This cross wall stands on the platform of a small solar rover, carries a panel shelf on each side and supports the rear of an upper deck. A child pushes it down into place by hand. Datum: middle of the wall's thickness, on the centre line, at the platform's top face; x across, z up.

- Platform slots, 9.9 x 2.4, at x = ±10; platform 2.5 thick.
- Side posts from x = ±27.5 to ±30, each with a slot 2.4 wide, open at the top, floor at z = 14.5.
- Upper deck: underside at z = 11.5, 2.5 thick, slot 9.9 x 2.4 at x = 0.
- Panel shelves: 31 wide, 27.5 long, 2.5 thick, underside at z = 30, slot 9.9 x 2.4 at x = ±31.5.
- Above the upper deck, keep 13 mm each side of centre open for wiring.
- Load: about 5 g on each shelf, and the push that seats it.
- 20,000 a year.

Three levels have to be tied together while the middle stays open, which gives a Y-like outline in one flat piece. The posts' 2.4 mm slots ask for 2.5 mm plywood, and laser cutting makes the outline without tooling.

The lower part is 55 mm wide and fits between the posts. At 14.5 mm it steps out to 30.5 mm a side, so it lands on the full thickness of each post. From there an arm about 15 mm wide leans outward to a bar 27.5 mm long, which supports most of the shelf's width. The bar's lower corners are rounded to 2.5 mm.

Between the arms a flat saddle, 26.6 mm wide, supports the upper deck, and the opening widens above it for the wires. All five tabs are 10 mm long: two down, one up at the saddle and one up under each shelf. Each ends flush with its neighbour's far face. Their corners have 0.3 mm chamfers to help a child find the slots.

CAD program (build123d, mm):

```python
"""Bulkhead, drawn flat: x across, y up, thickness from z = 0 to PLY.
Origin: the middle of the edge that stands on the platform, on one face; the brief's datum lies at z = PLY / 2."""

import math
from build123d import *

PLY = 2.5  # set to each batch of sheet as measured; the neighbours' slots are cut to match
TAB = 10
TAB_LEAD = 0.3  # chamfer on a tab's corners
HALF_W = 30
INNER_X = HALF_W - PLY
DECK_TOP = 24.5
POST_TOP = 54.5
SADDLE_TOP, SADDLE_HALF = 36, 13.3
BULKHEAD_TAB_X = 10
BRACKET_Z, BRACKET_TOE = 39, 0.5
BAR_Z, BAR_L, BAR_R = 50.2, 27.5, 2.5
ARM_X, ARM_W = 31, 15.5  # middle of each arm's top, and its width under the bar
SHELF_X = 31.5


def tabs(places, length):
    """Tabs for an outline: each stands one thickness out from its place, toward its angle."""
    with BuildSketch(mode=Mode.PRIVATE) as tab:
        Rectangle(PLY, length, align=(Align.MIN, Align.CENTER))
        chamfer(tab.vertices().group_by(Axis.X)[-1], TAB_LEAD)
    return [Location((x, y, 0), angle) * tab.sketch for x, y, angle in places]


saddle, bracket, bar, top = (z - DECK_TOP for z in (SADDLE_TOP, BRACKET_Z, BAR_Z, POST_TOP))
with BuildPart() as bulkhead:
    with BuildSketch() as outline:
        Polygon((0, 0), (INNER_X, 0), (INNER_X, bracket), (HALF_W + BRACKET_TOE, bracket), (ARM_X + ARM_W / 2, bar),
                (ARM_X + BAR_L / 2, bar), (ARM_X + BAR_L / 2, top), (ARM_X - BAR_L / 2, top), (ARM_X - BAR_L / 2, bar),
                (ARM_X - ARM_W / 2, bar), (SADDLE_HALF, saddle), (0, saddle), align=None)
        fillet(outline.vertices().group_by(Axis.Y)[-2].filter_by(lambda v: math.isclose(abs(v.X - ARM_X), BAR_L / 2)), BAR_R)
        add(tabs([(BULKHEAD_TAB_X, 0, -90)], TAB))
        add(tabs([(SHELF_X, top, 90)], TAB))  # carries the shelf
        mirror(about=Plane.YZ)
        add(tabs([(0, saddle, 90)], TAB))  # holds the upper deck
    extrude(amount=PLY)

result = bulkhead.part
```
